Lower half of a slide-in battery case for a toy drone. A child pinches it at the tail and pulls it out. Datum: drone centre, ground; y toward the tail; mm.

- Bay: 27.6 wide, floor z 16.55, open at the tail. Its mouth has a square inner edge at y 42.1, to be latched on, and ends at y 44. Just before that edge the bay is 30 wide, which leaves room for a catch.
- Stops in the bay: two ribs at x ±7.2, their faces toward the battery at y −9.1.
- Lid: meets at z 21.7; screws 1.4 × 5 come from above at (±9.4, −5.6) and (0, 40), down to z 20.55. The lid seats on this part at z 24.75.
- Cell: 25 × 35 × 7.5, y −0.8 to 34.2, underside z 18.6, on a foam pad.
- Socket: 12 × 4.5, front y −9, underside z 21.7.
- Thousands of latchings, drops onto hard floors.
- 200,000 yearly.

The latch must flex many times, so the tray is polypropylene, injection moulded with 0.7 mm walls.

A tongue is cut free in each side wall, 13.2 mm long and 2 mm thick. Its barb stands 0.85 mm proud, with a ramp toward the front that pushes the tongue in on entry and a square back that catches behind the mouth's edge. The case runs on to y 55, 11 mm outside the bay. There each tongue carries three finger ribs, so one pinch both frees the case and gives a grip to draw it. Small inner stops keep a hard squeeze from overbending the tongues.

Cross walls hold the cell's rear end and stiffen the front, where the bay's ribs stop the case before the electrical contacts take the push. Three 3 mm bosses rise to the lid's seat and take the screws. The floor of the empty tail is opened by an 18 × 9.6 mm window to save weight. With the tongues cut free, the floor alone would hold the tail by two strips 1.55 mm wide, 0.7 mm thick and 9.6 mm long, which yield (at 30 MPa) when about 0.8 N bends it down (2 × 1.55 × 0.7² / 6 × 30 / 9.6). So a rib 0.7 mm thick runs along each side of the window, at x ±9.45, from the cell's rear wall to the tail wall (y 35 to 53) and up to z 21.7. With the floor under them the ribs are 5.1 mm high, and the two bear about 19 N (2 × 0.7 × 5.1² / 6 × 30 / 9.6).

CAD program (CadQuery, mm):

```python
"""Battery tray."""

import math
import cadquery as cq

WALL = 1.0  # ribs, bosses and small mouldings
LOWER_WALL = 0.95
PACK_WALL = 0.7
SHELL_DRAFT = 3
RIB_DRAFT = 0.6
CORNER_R = 1.8
PLAY = 0.1  # a side, between mouldings
BELLY = 15.6
SEAM = 27
BAY_END = 44
PILOT_D = 1.1
PILOT_DEPTH = 4.8
SINK_H = 1.25
BOSS_D = 3.0
JAMB_T = 1.9
PACK_W, PACK_FRONT, PACK_REAR, PACK_LEAD_IN, PACK_DRAFT = 27.2, -9, 55, 0.9, 2
PACK_LOW, PACK_HIGH = BELLY + LOWER_WALL + PLAY, SEAM - 2 * PLAY
PACK_SEAM = (PACK_LOW + PACK_HIGH) / 2
PACK_SCREWS = [(-9.4, -5.6), (9.4, -5.6), (0, 40)]
PACK_WINDOW, PACK_WINDOW_Y = (18, 9.6), 47.4  # lightens the empty tail of the tray
PACK_SEAT = PACK_HIGH - SINK_H
PACK_MEET = PACK_SEAT - 0.8
LATCH_ROOT, LATCH_TIP, LATCH_T, LATCH_TRAVEL, LATCH_GAP = 53, 39.8, 2, 1.1, 0.3  # a tongue in each side wall
BARB_H, BARB_FLAT = 0.85, 0.7
BARB_BACK = BAY_END - JAMB_T - 2.5 * PLAY
GRIP_Y, GRIP_SIZE = (45.4, 47.4, 49.4), (1.4, 0.9)  # ribs on the tongues: one pinch frees the pack and draws it
PACK_STOP_X = 7.2
CELL_SIZE, CELL_FRONT, CELL_PLAY = (25, 35, 7.5), -0.8, 0.3
SOCKET_SIZE = (12, 4.5, 3.4)
SOCKET_NOSE_W = 10.6


def tan(degrees):
    return math.tan(math.radians(degrees))


def drafted(profile, z0, z1, angle):
    """The profile at height z0, drawn up or down to z1 and narrowing by the draft angle."""
    solid = profile.extrude(abs(z1 - z0), taper=angle)
    return (solid if z1 > z0 else solid.mirror("XY")).translate((0, 0, z0))


def boss(at, d, root, tip, angle=RIB_DRAFT):
    """A drafted round boss or core pin, d across at its tip."""
    length = abs(tip - root)
    return cq.Solid.makeCone(
        d / 2 + length * tan(angle), d / 2, length, cq.Vector(*at, root), cq.Vector(0, 0, tip - root)
    )


def rib(at, size, root, tip, angle=RIB_DRAFT):
    """A drafted rib or slot, of that size in plan at its tip."""
    grow = 2 * abs(tip - root) * tan(angle)
    return drafted(cq.Workplane("XY").moveTo(*at).rect(size[0] + grow, size[1] + grow), root, tip, angle)


def lead_in(at, d, mouth, way, size):
    """The chamfer at the mouth of a hole that runs up (way = 1) or down (-1)."""
    return cq.Solid.makeCone(d / 2 + size, d / 2 - 0.2, size + 0.2, cq.Vector(*at, mouth), cq.Vector(0, 0, way))


def pack_form(inset=0.0):
    """The lower half of the case from its seam to its flat face, its nose chamfered all round; or the room inside it."""
    half, front, rear = PACK_W / 2 - inset, PACK_FRONT + inset, PACK_REAR - inset
    lead = PACK_LEAD_IN - (2 - math.sqrt(2)) * inset
    r = CORNER_R - inset
    plan = (
        cq.Workplane("XY")
        .moveTo(half - lead, front)
        .lineTo(half, front + lead)
        .lineTo(half, rear - r)
        .tangentArcPoint((-r, r))
        .lineTo(-half + r, rear)
        .tangentArcPoint((-r, -r))
        .lineTo(-half, front + lead)
        .lineTo(-half + lead, front)
        .close()
    )
    nose = PACK_FRONT + PACK_LEAD_IN + 2 * PLAY + math.sqrt(2) * inset
    side = [
        (nose - 2 * PACK_LEAD_IN, PACK_LOW + 2 * PACK_LEAD_IN),
        (nose + 1, PACK_LOW - 1),
        (60, PACK_LOW - 1),
        (60, PACK_SEAM + 2),
        (nose - 2 * PACK_LEAD_IN, PACK_SEAM + 2),
    ]
    return drafted(plan, PACK_SEAM, PACK_LOW + inset, PACK_DRAFT).intersect(
        cq.Workplane("YZ").polyline(side).close().extrude(60, both=True)
    )


def partition(y, root, width=PACK_W - WALL):
    """A flat wall across the case."""
    return rib((0, y), (width, PACK_WALL), root, PACK_SEAM)


CELL_STOPS = (CELL_FRONT - CELL_PLAY - PACK_WALL / 2, CELL_FRONT + CELL_SIZE[1] + CELL_PLAY + PACK_WALL / 2)


def latch_outside():
    """On the right-hand tongue: a barb with a ramp toward the front and a square back, and the finger's ribs."""
    x, top = PACK_W / 2, PACK_SEAM - LATCH_GAP
    barb = cq.Workplane("XY").polyline([
        (x - WALL, LATCH_TIP),
        (x - PLAY, LATCH_TIP),
        (x + BARB_H, BARB_BACK - BARB_FLAT),
        (x + BARB_H, BARB_BACK),
        (x - WALL, BARB_BACK),
    ]).close()
    latch = drafted(barb, top, PACK_LOW + WALL, SHELL_DRAFT - 1)
    for y in GRIP_Y:
        grip = (
            cq.Workplane("XY")
            .moveTo(x + (GRIP_SIZE[0] - WALL) / 2, y)
            .rect(GRIP_SIZE[0] + WALL, GRIP_SIZE[1] + 2 * PLAY)
        )
        latch = latch.union(drafted(grip, top, PACK_LOW, 1))
    return latch


floor, inner, length = PACK_LOW + PACK_WALL / 2, PACK_W / 2 - LATCH_T, LATCH_ROOT - LATCH_TIP

inside = (
    rib((inner + 1, (LATCH_TIP + PACK_REAR) / 2), (2, PACK_REAR - LATCH_TIP), floor, PACK_SEAM)
    # the tongue's stop
    .union(rib((inner - LATCH_TRAVEL - WALL, LATCH_TIP + 2), (2 * WALL - 2 * PLAY, PACK_WALL), floor, PACK_SEAM - WALL))
    # carries the tail past the window
    .union(rib(
        (PACK_WINDOW[0] / 2 + PACK_WALL / 2 + PLAY, (CELL_STOPS[1] + LATCH_ROOT + WALL) / 2),
        (PACK_WALL, LATCH_ROOT + WALL - CELL_STOPS[1]),
        floor,
        PACK_SEAM,
    ))
    .union(rib(
        (SOCKET_NOSE_W / 3, PACK_FRONT + SOCKET_SIZE[1] / 2), (PACK_WALL, SOCKET_SIZE[1] - WALL), floor, PACK_SEAM
    ))
    .mirror("YZ", union=True)
    .union(rib((0, (LATCH_ROOT + PACK_REAR) / 2), (PACK_W, PACK_REAR - LATCH_ROOT), floor, PACK_SEAM))
    .union(partition(CELL_STOPS[1], floor))
    # the front wall meets the stops
    .union(partition(PACK_FRONT + PACK_WALL - PLAY, floor, 2 * (PACK_STOP_X + WALL)))
    .intersect(pack_form(PACK_WALL / 2))
)

slits = (
    rib(
        (inner - LATCH_TRAVEL / 2, LATCH_TIP + (length - WALL) / 2),
        (LATCH_TRAVEL - PLAY, length + WALL - PLAY),
        PACK_SEAM,
        PACK_LOW,
    )
    .union(rib(
        (inner + 1 - LATCH_TRAVEL / 2, LATCH_TIP - WALL / 2), (2 + LATCH_TRAVEL - PLAY, WALL), PACK_SEAM, PACK_LOW
    ))
    .union(rib((inner + 1, LATCH_TIP + length / 2), (3, length), PACK_SEAM, PACK_SEAM - LATCH_GAP))
    .mirror("YZ", union=True)
)

tray = (
    pack_form()
    .union(latch_outside().mirror("YZ", union=True))
    .cut(pack_form(PACK_WALL))
    .union(inside)
    .cut(slits)
)
for at in PACK_SCREWS:
    tray = tray.union(cq.Workplane(obj=boss(at, BOSS_D, floor, PACK_MEET)))
for at in PACK_SCREWS:
    # the drafted pilot hole of a thread-forming screw
    pilot = boss(at, PILOT_D - PILOT_DEPTH * tan(RIB_DRAFT), PACK_MEET, PACK_MEET - PILOT_DEPTH)
    tray = tray.cut(cq.Workplane(obj=pilot).union(cq.Workplane(obj=lead_in(at, PILOT_D, PACK_MEET, -1, 0.15))))

window = (
    cq.Workplane("XY", origin=(0, PACK_WINDOW_Y, PACK_LOW))
    .rect(*PACK_WINDOW)
    .extrude(PACK_WALL)
    .edges("|Z")
    .fillet(CORNER_R)
)
result = tray.cut(window)
```
